- Closes the dummy filler of a decorative lantern. People will unscrew it by hand; it holds back no liquid.
- Screws on a sheet-metal neck with a round, single-start thread: pitch 2.5 mm, three turns, 21.2 mm over the crests and 19.6 mm at the roots.
- With the neck's flat seat as datum, the thread runs from 0.4 to 7.9 mm up.
- The seat is the floor of a conical recess in the tank's sloping top, 24.8 mm across at the bottom, with a wall that leans out by 30°. The wall is 7 mm high toward the lantern's middle and runs out to nothing on the outer side. Past the high side stands the lantern's collar, 19 mm from the neck's axis at 9 mm above the seat. Fingers must get in round the cap.
- Finger torque only, in a dry room. The neck is painted.
- Quantity: 50,000 a year.

A coarse round thread can be rolled straight into thin sheet, so the cap is one piece of 0.4 mm DC01. It is drawn as a plain cup, then necked, threaded and knurled between rolls.

The skirt has 0.3 mm radial play on the neck, which leaves room for paint on both parts. The threads still overlap by 0.5 mm. Three turns at 2.5 mm make the skirt 7.5 mm long.

The head is 26.8 mm across and 4.4 mm high, wider than the skirt for grip. Its lower edge stays about 3.5 mm from the recess wall. Thirty-six embossed ridges keep fingers from slipping. They lie 9 to 11.2 mm above the seat, higher than the wall, so finger and thumb reach them from left and right. Toward the lantern's middle the collar leaves only about 5 mm, too little for a finger.

CAD program (FreeCAD, mm):

```python
"""Filler cap."""

import FreeCAD as App
import Part
from FreeCAD import Vector
from math import copysign, cos, tan

T = 0.4
PLAY = 0.3  # in painted joints
NECK_R = 10.2
PITCH, TURNS, THREAD_RISE = 2.5, 3, 0.4
HEAD_R, HEAD_H, KNURLS = 13.4, 4.4, 36


def shifted(rows, d):
    """The rows moved d to their right."""
    points = [Vector(x, y, 0) for x, y, r in rows]
    ways = [(b - a).normalize() for a, b in zip(points, points[1:])]
    moved = []
    for (x, y, r), u, v in zip(rows, ways[:1] + ways, ways + ways[-1:]):
        mitre = (u + v) * (d / (1 + u.dot(v)))
        moved.append((x + mitre.y, y - mitre.x, r and max(r + d * copysign(1, u.cross(v).z), 0)))
    return moved


def outline(rows):
    """The closed line through rows of (x, y, radius); the first of them is a sharp corner."""
    points = [Vector(x, 0, y) for x, y, r in rows]
    edges = []
    last = points[0]
    for a, b, c, row in zip(points, points[1:], points[2:] + points[:1], rows[1:]):
        u, v = (b - a).normalize(), (c - b).normalize()
        r, half = row[-1], u.getAngle(v) / 2
        reach = r * tan(half)
        start, end = b - u * reach, b + v * reach
        edges.append(Part.makeLine(last, start))
        if r:
            middle = b + (v - u).normalize() * (r / cos(half) - r)
            edges.append(Part.Arc(start, middle, end).toShape())
        last = end
    edges.append(Part.makeLine(last, points[0]))
    return Part.Wire(edges)


def strip(rows, t=T):
    """Section of a sheet that lies to the right of the rows."""
    return Part.Face(outline(rows + shifted(rows, t)[::-1]))


def twisted_rod(r):
    """An off-centre disc that turns about the Z axis as it rises."""
    height = TURNS * PITCH
    circle = Part.Circle(Vector(THREAD_RISE, 0, 0), Vector(0, 0, 1), r)
    spine = Part.Wire([Part.makeLine(Vector(0, 0, 0), Vector(0, 0, height))])
    pipe = Part.BRepOffsetAPI.MakePipeShell(spine)
    pipe.setAuxiliarySpine(Part.makeHelix(PITCH, height, 1), True, 0)
    pipe.add(Part.Wire([circle.toShape()]))
    pipe.build()
    pipe.makeSolid()
    return pipe.shape()


def rolled_thread(r, start):
    """A sheet sleeve with a round thread: an off-centre ring that turns as it rises."""
    return twisted_rod(r).cut(twisted_rod(r - T)).translated(Vector(0, 0, start))


FILLER_HEAD = [(0, HEAD_H - 0.5, 0), (11, HEAD_H - 0.5, 1), (11.7, HEAD_H, 1), (HEAD_R, HEAD_H, 1.2), (HEAD_R, 0, 1.4), (9, 0, 0)]
SKIRT_R = NECK_R + PLAY + T

head = strip(FILLER_HEAD).revolve(Vector(0, 0, 0), Vector(0, 0, 1), 360)
opening = Part.makeCylinder(NECK_R + 0.1, 1, Vector(THREAD_RISE, 0, 0))
# the knurl is embossed, not solid
knurl = Part.makeBox(0.5, 1.1, 2.2, Vector(HEAD_R - 0.25, -0.55, HEAD_H / 2 - 1.1))
knurls = [knurl.rotated(Vector(0, 0, 0), Vector(0, 0, 1), i * 360 / KNURLS) for i in range(KNURLS)]
head = head.cut(opening).multiFuse(knurls)

cap = head.translated(Vector(0, 0, T + TURNS * PITCH)).fuse(rolled_thread(SKIRT_R, T))

result = cap
Part.show(result)
```
